The front of a benchtop plate stacker needs a cover over its arm drive. It is the face that customers see. Sizes are from the centreline, forward from the column's front face, and up from the bench.

- Column: 159 mm wide, 8 mm thick, top at 377. Screw heads 5.5 mm across stand 3 mm forward of it, at x ±75, heights 140.5 and 152. A plate on each side reaches out to x ±82 and 7 mm forward, up to height 175.
- Four posts between it and the cover end 22 mm forward, at x ±73, heights 250 and 360. Their self-tapping studs, 2.9 x 6 mm, are screwed into the cover first; M3 screws from behind the column then hold the posts.
- Inside: a motor from x -54 to -12, 43 mm forward, up to height 367.
- An arm 28 mm wide comes out with leads on top, and travels between heights 166 and 294. Its own cover, and the plates that it swings past, begin 57.5 mm forward.
- A shuttle with plates, 139 mm wide, passes below height 158.
- Cables rise at x ±77, 14 mm forward, and must not touch the shuttle.
- The housing's rim is at height 130.
- A 50 N push at the top; reagents wiped off; 400 a year.

A bulged front with bosses and inner walls would take several bent and welded pieces in sheet. At 400 a year one simple mould is worth its cost, so this is ABS with a 2.5 mm wall, painted.

The shell is 171 mm wide, 252 mm high and 60.5 mm deep. It is open to the rear and everything draws that way, with 1 degree on the sides and no slides. The bulge clears the motor and ends 1 mm short of the arm's cover.

A 33 mm slot lets the arm travel and joins a mouth 142 mm wide, up to height 172, for the shuttle. That leaves a narrow leg at each side. An inner wall 1.5 mm thick makes each leg a duct for the cables. It stops 4.5 mm short of the column, because of the screw heads there. Beside the shuttle these narrow the gap to 1.5 mm at two heights, with 6 mm between them, so a 2.6 mm cable that runs upright can't slip out there. Above the upper heads the gap is 4.5 mm again, so the cables must be clipped to the column above the mouth, without slack.

The posts do most of the reaching, so the bosses stay short. Their cored holes run on into the front wall, so the visible face doesn't sink.

CAD program (CadQuery, mm):

```python
"""Front cover. x runs across from the centreline, y to the rear with the column's front face at y = 25, and z up from the bench."""

import math
import cadquery as cq

HALF_W = 82
RIM_Z = 130
COLUMN_Y = 25
COVER_W, COVER_WALL, COVER_Z, DRAFT, BOSS_D = 85.5, 2.5, RIM_Z + 0.3, 1, 5.8
FRONT_REAR, FRONT_TOP, BULGE_Y, SHOULDER, WING_ROOT, WING_Y = 29, 382, -31.5, (57.5, -23), (61, -11), -5
MOUTH_W, MOUTH_Z, SLOT_W, SLOT_TOP = 71, 172, 16.5, 302
LEG_WALL_X, LEG_WALL_Y = (72, 73.5), 20.5  # each leg has an inner wall, which shuts its leads off from the shuttle
PILOT_HOLE = 2.3
FRONT_POST_L = 22
BOTH = (-1, 1)
BOSS_TOPS = [(s * 73, COLUMN_Y - FRONT_POST_L, z) for s in BOTH for z in (250, 360)]


def paired(points):
    """The corners of one half, followed by their mirror images."""
    return [*points, *[(-p[0], *p[1:]) for p in reversed(points)]]


def lean(run, degrees=DRAFT):
    return run * math.tan(math.radians(degrees))


def round_corners(wire, corners, radius):
    """Fillets a flat wire at the vertices nearest to the given points."""
    vertices = [min(wire.Vertices(), key=lambda v: (v.Center() - cq.Vector(*c)).Length) for c in corners]
    return wire.fillet2D(radius, vertices)


def front_skin(inset=0):
    rear, wing = FRONT_REAR + inset, (COVER_W - lean(FRONT_REAR - WING_Y), WING_Y)
    base = COVER_Z - 5
    plan = (
        cq.Workplane("XY", origin=(0, 0, base))
        .moveTo(-SHOULDER[0], SHOULDER[1])
        .threePointArc((0, BULGE_Y), SHOULDER)
        .polyline(paired([SHOULDER, WING_ROOT, wing, (COVER_W + lean(20), FRONT_REAR + 20)]))
        .close()
        .val()
    )
    for (x, y), radius in ((SHOULDER, 6), (WING_ROOT, 3), (wing, 3)):
        plan = round_corners(plan, paired([(x, y, base)]), radius)
    if inset:
        plan = plan.offset2D(-inset)[0]

    run, low = rear - BULGE_Y + 5, COVER_Z - inset
    side = (
        cq.Workplane("YZ")
        .polyline([
            (rear, low),
            (rear, FRONT_TOP - inset),
            (rear - run, FRONT_TOP - inset - lean(run)),
            (rear - run, low + lean(run, 2.5)),
        ])
        .close()
        .extrude(HALF_W + 10, both=True)
    )
    skin = cq.Workplane(obj=plan).toPending().extrude(FRONT_TOP).intersect(side)
    if not inset:
        skin = skin.faces(">Z").edges("not >Y").fillet(2)
    return skin


def boss_cones(d, length, end_d):
    """A cone from the top of each screw boss towards the front."""
    return [
        cq.Solid.makeCone(d / 2, end_d / 2, length, cq.Vector(*p), cq.Vector(0, -1, 0))
        for p in BOSS_TOPS
    ]


room = front_skin(COVER_WALL)

# Takes the cover's screw bosses out of its room.
for boss in boss_cones(BOSS_D, 12, BOSS_D + 2 * lean(12, 0.5)):
    room = room.cut(boss)

wall_t, wall_h = LEG_WALL_X[1] - LEG_WALL_X[0], MOUTH_Z - 1 - (COVER_Z - 10)
wall_l = LEG_WALL_Y - WING_ROOT[1]
growth = 2 * lean(wall_l, 0.5)
for s in BOTH:
    wall = (
        cq.Workplane("XZ", origin=(s * sum(LEG_WALL_X) / 2, LEG_WALL_Y, COVER_Z - 10 + wall_h / 2))
        .rect(wall_t, wall_h)
        .workplane(offset=wall_l)
        .rect(wall_t + growth, wall_h + growth)
        .loft(ruled=True)
    )
    room = room.cut(wall)

# The mouth narrows towards the front.
mouth_y = 5
mouth_l = mouth_y - BULGE_Y + 1
corners = [
    (MOUTH_W + 0.6, mouth_y, COVER_Z - 10),
    (MOUTH_W + 0.6, mouth_y, MOUTH_Z - 7),
    (MOUTH_W - 4, mouth_y, MOUTH_Z + 1),
    (SLOT_W + 1.2, mouth_y, MOUTH_Z + 1),
    (SLOT_W + 1.2, mouth_y, SLOT_TOP),
]
mouth = cq.Wire.makePolygon([cq.Vector(*p) for p in paired(corners)], close=True)
mouth = round_corners(mouth, paired([corners[1], corners[2], corners[4]]), 4)
mouth_front = mouth.offset2D(-lean(mouth_l, 2), "intersection")[0].translate(cq.Vector(0, -mouth_l, 0))

cover = front_skin().cut(room).cut(cq.Solid.makeLoft([mouth, mouth_front]))

# Each pilot hole runs on into the wall and leaves a floor of 0.7 of it, so that the show face doesn't sink.
for pilot in boss_cones(PILOT_HOLE, 9, PILOT_HOLE - 2 * lean(9, 0.5)):
    cover = cover.cut(pilot)

result = cover
```
